A tablet leans in a motorised holder and must keep its tilt when the power is off. The last gear stage does that. This is its driving member, on an upright axis.

Interfaces, with heights from the tilt axis:
- It drives a sector of an acetal gear with 60 teeth, module 0.8, whose axis is 29 mm from this one.
- It runs in two ball bearings, 3 x 7 x 3, at -10.5 to -7.5 and at +7.5 to +10.5. Their inner rings are 4.28 mm outside.
- A pressed-on gear with a 2.52 mm bore drives it, from -16.4 to -11.8.
- It is lowered in from above, through the lower bearing.

The tilt clutch slips at 0.9 N m, which makes 0.9 / 0.024 = 37.5 N along this part, either way. It turns at about 100 rpm, greased. Needed: 20,000 a year.

To hold without power the thread must be flat. One start of module 0.8 on a 10 mm pitch diameter gives a lead of 2.51 mm and an angle of 4.6 degrees. It locks while friction stays above about 0.075, to be confirmed with the grease. The 10 mm also fits the distance: 5 + 24 = 29 mm.

The thread is 11 mm long, over four turns, centred on the tilt axis. Both ends are chamfered.

Shoulders of 4.2 mm at ±7.5 pass the 37.5 N to the bearings. They stay within the 4.28 mm inner rings and so off the shields. The journals are 3 mm, and the drive end is 2.6, so it slips through the lower bearing and still fits tightly in the gear.

Brass runs well against acetal and cuts cleanly. Journals and thread are turned in one chucking, so they run true to each other.

CAD program (FreeCAD, mm):

```python
"""Worm, upright on the z axis; z = 0 is the holder's underside, 37 mm below the tilt axis."""

import math
import FreeCAD as App
import Part
from FreeCAD import Vector

AXIS_Z = 37
SLOPE = 5  # degrees that the holder's top falls toward the front at tilt 0
TILT_RANGE = (-10, 15)  # degrees, positive toward the front
COARSE = 0.8
SECTOR_Z = 60
WORM_D, WORM_Z, JOURNAL_D = 10, (31.5, 42.5), 3  # one start, lead angle 4.6 degrees: it locks itself; its thread is greased, the clutch stays dry
WORM_BEARING, WORM_BEARING_Z = (3, 7, 3), (26.5, 44.5)  # 683
WORM_END_D, WORM_END_Z = 2.6, (20.6, 25.2)


def tan(degrees):
    return math.tan(math.radians(degrees))


def outline(points):
    corners = [Vector(x, 0, z) for x, z in points]
    return Part.makePolygon(corners + corners[:1])


def outward(solid):
    """Turns the faces of an inside-out solid outward."""
    if solid.Volume < 0:
        solid.reverse()
    return solid


def turned(points):
    """Revolves (radius, height) points about z."""
    return outward(Part.Face(outline(points)).revolve(Vector(0, 0, 0), Vector(0, 0, 1), 360))


WORM_LEAD, WORM_TIP, WORM_ROOT, WORM_FLAT = math.pi * COARSE, WORM_D / 2 + COARSE, WORM_D / 2 - 1.25 * COARSE, 0.6
SECTOR_ANGLE = -SLOPE - sum(TILT_RANGE) / 2
WORM_GAP_Z = AXIS_Z + COARSE * SECTOR_Z / 2 * math.radians(SLOPE + SECTOR_ANGLE + 180 / SECTOR_Z)  # a gap on the worm's +x side


def worm_outline():
    """Radius and height from the lower end to the upper."""
    (z0, z1), (low, high), j, e = WORM_Z, WORM_BEARING_Z, JOURNAL_D / 2, WORM_END_D / 2
    seat, top, collar = low + WORM_BEARING[2], high + WORM_BEARING[2], 2.1
    return [(e - 0.3, WORM_END_Z[0]), (e, WORM_END_Z[0] + 0.3), (e, WORM_END_Z[1]), (j, WORM_END_Z[1] + 0.4), (j, seat), (collar, seat), (collar, z0), (WORM_ROOT - 0.2, z0),
            (WORM_TIP, z0 + 1), (WORM_TIP, z1 - 1), (WORM_ROOT - 0.2, z1), (collar, z1), (collar, high), (j, high), (j, top - 0.3), (j - 0.3, top)]


points, out = worm_outline(), WORM_TIP + 0.15
mouth = WORM_FLAT / 2 + (out - WORM_ROOT) * tan(20)
profile = outline([(WORM_ROOT, -WORM_FLAT / 2), (out, -mouth), (out, mouth), (WORM_ROOT, WORM_FLAT / 2)])
helix = Part.makeLongHelix(WORM_LEAD, 6 * WORM_LEAD, WORM_D / 2, 0)
gap = outward(Part.Wire(helix.Edges).makePipeShell([profile], True, True))
gap.translate(Vector(0, 0, WORM_GAP_Z - 3 * WORM_LEAD))

worm = turned([(0, points[0][1]), *points, (0, points[-1][1])])
worm.rotate(Vector(0, 0, 0), Vector(0, 0, 1), 100)

result = worm.cut(gap)
Part.show(result)
```
